We need the cam that presses the rest switch on a rotary indexer, once per turn of the camshaft. The dial stands still for 45° of shaft rotation each side of mid-dwell, and the switch may be pressed only well inside that. The shaft runs at 58 rpm, in either direction. The fitter sets the cam's angle on the finished machine.

Take the shaft axis and the middle plane of the switch's roller as datum. The shaft is plain here, 31.72 mm in diameter, and ends 9.8 mm behind that plane; a rotating hub ends 17.2 mm in front of it. The roller is 12 mm across and 5 mm wide. Released, its tip stands 24 mm from the axis. It moves straight outward, 3 mm at most, against about 4 N. A fixed guard leaves 28 mm of radius.

Make 300 a year, for an indoor hall at 15 to 30 °C.

Two radii do the work. The round part, at 22 mm, passes the released roller with 2 mm to spare. The lobe, at 26 mm, pushes it in by 2 mm, which leaves 1 mm of its stroke unused and 2 mm to the guard.

The lobe keeps its full height for 12° each side of its middle. Straight ramps, alike for both directions, run down to the round part 44° from the middle. The roller first touches a ramp where cos a = (22 + 6) / (24 + 6), so a = 21°, and 44 - 21 = 23° from mid-dwell. That is well inside the 45°.

The bore is plain, 31.75 mm, so the cam can be set at any angle. One M6 set screw holds it, as the roller's drag is below 4 N x 26 mm = 0.1 N m. The 6.1 mm wall sinks a 6 mm screw, opposite the lobe, where the roller never touches.

It is 16 mm wide, milled from C45 flat bar and blackened; paint would fill the 0.03 mm of play on the shaft.

The model, in build123d:

```python
"""Trip cam. The lobe stands opposite the set screw; the fitter sets it to meet the switch at mid-dwell."""

import math
from build123d import *

SHAFT_D = 31.75
TRIP_R, TRIP_LOBE_R, TRIP_W = 22, 26, 16
TRIP_FOOT, TRIP_CREST = 136, 168  # degrees from the set screw to the ramps' ends
DOWN = (Align.CENTER, Align.CENTER, Align.MAX)


def polar(r, angle):
    return r * math.cos(math.radians(angle)), r * math.sin(math.radians(angle))


def drill(places, d, depth):
    """Holes that go down each place's z."""
    with Locations(*places):
        Cylinder(d / 2, depth, align=DOWN, mode=Mode.SUBTRACT)


def to_right(x, y, z):
    return Pos(x, y, z) * Rot(0, 90, 0)


with BuildPart() as trip:
    with BuildSketch():
        with BuildLine():
            ThreePointArc(polar(TRIP_R, -TRIP_FOOT), (TRIP_R, 0), polar(TRIP_R, TRIP_FOOT))
            ThreePointArc(polar(TRIP_LOBE_R, TRIP_CREST), (-TRIP_LOBE_R, 0), polar(TRIP_LOBE_R, -TRIP_CREST))
            for side in (-1, 1):
                Line(polar(TRIP_R, side * TRIP_FOOT), polar(TRIP_LOBE_R, side * TRIP_CREST))
        make_face()
        Circle(SHAFT_D / 2, mode=Mode.SUBTRACT)
    extrude(amount=TRIP_W / 2, both=True)
    drill([to_right(TRIP_R, 0, 0)], 6, TRIP_R)

result = trip.part
```
